When a quadcopter is on show, one of its arms is propped from the floor. The prop's upper end sits in a blind socket, 18.3 mm square and 50 mm deep, whose end is 626 mm above the floor; the socket leans 4.5 degrees from vertical. A rubber plug closes the lower end and adds 5 mm of length; its shank, 16.7 mm square and 12 mm long, presses into the prop, and its sole is 18 mm square with edges rounded to 1.2 mm. Someone leaning on the guard above can load the prop with about 85 N. Design the prop itself, 12 a year, for indoor use and light enough to carry with the craft.

The socket and the plug both suit a square tube, so I take 18 mm 6061-T6 tube, sawn to length and anodised black. It leaves 0.15 mm for a bond on each side of the socket.

Length follows from the lean: 626 / cos 4.5° is 627.9 mm. Taking off 5 mm for the plug and 0.6 mm for its tilted sole gives 622.3 mm.

The wall is 0.8 mm, which leaves a 16.4 mm bore that squeezes the plug's shank by 0.3 mm. The section then has about 2,600 mm⁴, and a pin-ended tube of this length would buckle near 4,500 N, far above 85 N. A thicker wall would add weight and squeeze the plug harder.

The tube has no holes, since bond and plug hold both ends.

The part in FreeCAD (millimetres):

```python
"""Leg. It lies along X, with its upper end at the origin and its lower end toward +X."""

import math
import FreeCAD as App
import Part
from FreeCAD import Vector

LOWER_Z = 600  # floor to the middle of the lower arms
TUBE, TUBE_R = 18, 1.5
TUBE_WALL = 0.8
LEG_SPLAY = 4.5
LEG_TOP = 26
FOOT_H = 5
FOOT_R = 1.2
LEG_L = round((LOWER_Z + LEG_TOP - FOOT_R - (TUBE / 2 - FOOT_R) * math.sin(math.radians(LEG_SPLAY))) / math.cos(math.radians(LEG_SPLAY)) + FOOT_R - FOOT_H, 1)  # down to the floor
length = LEG_L
wall = TUBE_WALL


def rounded_bar(size, radius):
    """Square bar along X, centred on the axis, with its long edges rounded."""
    bar = Part.makeBox(length, size, size, Vector(0, -size / 2, -size / 2))
    long_edges = [e for e in bar.Edges if e.BoundBox.XLength > length / 2]
    return bar.makeFillet(radius, long_edges)


tube = rounded_bar(TUBE, TUBE_R).cut(rounded_bar(TUBE - 2 * wall, TUBE_R - TUBE_WALL))

result = tube
Part.show(result)
```
